An exoskeleton's back unit stands on a hip belt through a telescopic spine. This is the inner, sliding member, which sets the back length.

Datum: the belt's mid-height on the post's axis; z up, middle setting.
- It slides in a square tube with a bore of 20.4 mm. The tube's lower edge is at z = 68 in front and z = 32 behind; its bore is free up to z = 362.
- A spring-loaded pin, 6 mm in diameter, enters from behind at z = 45 and must lock ±36 mm of travel in steps of 12.
- An M4 screw through the tube's right wall at z = 112 must keep the post from dropping out and end the travel.
- An aluminium block 20 wide and 52 high, centred on z = 0, is welded to the front face and carries the belt.
- Bending moment 30 N m, fore and aft.
- Sweat; light weight matters, as it is worn.
- 5 a year.

The bore and the weld point to a square aluminium tube: 6063-T6, 20 mm outside with 2 mm walls. It leaves 0.2 mm on each side to slide. The stock is sawn to 230 mm, then drilled and milled.

Seven 6.1 mm holes in the rear wall, 12 mm apart, give the steps for the 6 mm pin. They are the weakest section: 30 N m over about 585 mm³ is some 50 MPa, which leaves room for the softening that the weld brings.

A slot in the right wall, 77 × 4.5 mm, lets the M4 screw travel 73 mm and ends the setting at both ends. The locking holes span 72 mm, and the pin has only 0.05 mm of play to each side: with a slot of 76 mm, which gives just those 72 mm, an error of a few tenths would stop the post before the pin can enter an end hole. The longer slot leaves 0.5 mm to spare at each end. Its lower end lies beside the top locking hole, but in the middle of the side wall, where it costs almost no strength in fore-and-aft bending.

The top is at z = 202. Even at the lowest setting, 98 mm stay above the tube's front edge, so the 0.4 mm of total play allows a tilt of only about 0.2°.

The model, in CadQuery:

```python
"""Spine post. The brief's datum lies at z = -417 here; +y is the front, +x the right."""

import cadquery as cq

HEIGHT_TRAVEL = 36
HEIGHT_STEP = 12
POST_W, POST_WALL, POST_Z = 20, 2, (-445, -215)
HEIGHT_SCREW_Z = -305
HEIGHT_PIN_Z = -372
PLUNGER_PIN = 6


def square_bar(width, radius, z):
    return (
        cq.Workplane("XY", origin=(0, 0, z[0]))
        .rect(width, width)
        .extrude(z[1] - z[0])
        .edges("|Z")
        .fillet(radius)
    )


def square_tube(width, wall, z):
    return square_bar(width, wall + 0.5, z).cut(square_bar(width - 2 * wall, 0.5, z))


HEIGHT_SLOT = (2 * HEIGHT_TRAVEL + 5, 4.5)  # 4 for the screw, and 0.5 to spare at each end, so that the pin finds the end holes
HEIGHT_HOLES, HEIGHT_HOLE_D = [HEIGHT_PIN_Z + z for z in range(-HEIGHT_TRAVEL, HEIGHT_TRAVEL + 1, HEIGHT_STEP)], PLUNGER_PIN + 0.1

height_slot = (
    cq.Workplane("YZ", origin=(POST_W / 2, 0, HEIGHT_SCREW_Z))
    .slot2D(*HEIGHT_SLOT, angle=90)
    .extrude(-POST_WALL)
)
height_holes = (
    cq.Workplane("XZ", origin=(0, -POST_W / 2, 0))
    .pushPoints([(0, z) for z in HEIGHT_HOLES])
    .circle(HEIGHT_HOLE_D / 2)
    .extrude(-POST_WALL)
)

post = square_tube(POST_W, POST_WALL, POST_Z).cut(height_slot).cut(height_holes)

result = post
```
